Each seedling cup on the transplanter's turntable needs a trapdoor. Measure from the cup's axis and its lower rim. The opening is 51 mm across and the rim 58.6 mm outside.

A 3 mm pin, 20 mm long, is fixed crosswise in the cup, 32.5 mm from the axis and 6 mm above the rim. Two plastic ears hold it, and together they reach 7.9 mm to each side of the middle.

A fixed wire ring runs under the cup's centre, its top 2 mm below the rim. It holds the door shut. Where the ring has a gap, the door must drop by its own weight through 75 degrees, and a ramp then lifts it again. A funnel comes up to 87 mm below the pin.

The load is one seedling of 0.1 kg. Wet soil falls on everything. Eight per machine make 4,000 a year.

The door opens by its own weight alone, so steel suits it better than plastic, and it also stands the rubbing on the ring. I use 1.5 mm DC01 sheet, zinc plated. Between rim and ring that leaves 0.5 mm of play.

A 57 mm disc overlaps the opening by 3 mm all round and stays inside the cup's outer edge. A tongue runs from it to the hinge, where two lugs fold up outside the plastic ears. They are 16.4 mm apart inside, 0.3 mm clear of each ear, and 19.4 mm outside, so the 20 mm pin passes through both.

The pin holes are 3.2 mm, loose enough to swing with some dirt in them. Hanging down, the door reaches 61 mm from the pin, well clear of the funnel.

The blank is laser cut. The lugs are formed over a mandrel, because they stand so close together.

The part in CadQuery (millimetres):

```python
"""Cup floor, drawn shut. The origin is on the cup's axis, 34 above its lower rim; X runs along the pin, Y to the hinge, Z up."""

import cadquery as cq

CUP_BELOW = 34
FLOOR_HINGE = (32.5, -28)
FLOOR_T = 1.5

FLOOR_TOP = -CUP_BELOW - 0.5

y, z = FLOOR_HINGE
low = FLOOR_TOP - FLOOR_T
height = z + 3.8 - low

channel = (
    cq.Workplane("XY", origin=(0, y, FLOOR_TOP))
    .box(2 * (9.7 - FLOOR_T), 10, height, centered=(True, True, False))
    .edges("|Y and <Z")
    .fillet(FLOOR_T)
)
ears = (
    cq.Workplane("XY", origin=(0, y, low))
    .box(2 * 9.7, 2 * 3.6, height, centered=(True, True, False))
    .edges("|Y and <Z")
    .fillet(2 * FLOOR_T)
    .cut(channel)
    .edges("|X and >Z")
    .fillet(3)
)

floor = cq.Workplane("XY", origin=(0, 0, low)).circle(57 / 2).extrude(FLOOR_T)
tongue = cq.Workplane("XY", origin=(0, 20, low)).box(2 * 6.7, y - 20, FLOOR_T, centered=(True, False, False))
pin_hole = cq.Workplane("YZ").center(y, z).circle(3.2 / 2).extrude(12, both=True)

result = floor.union(tongue).union(ears).cut(pin_hole)
```
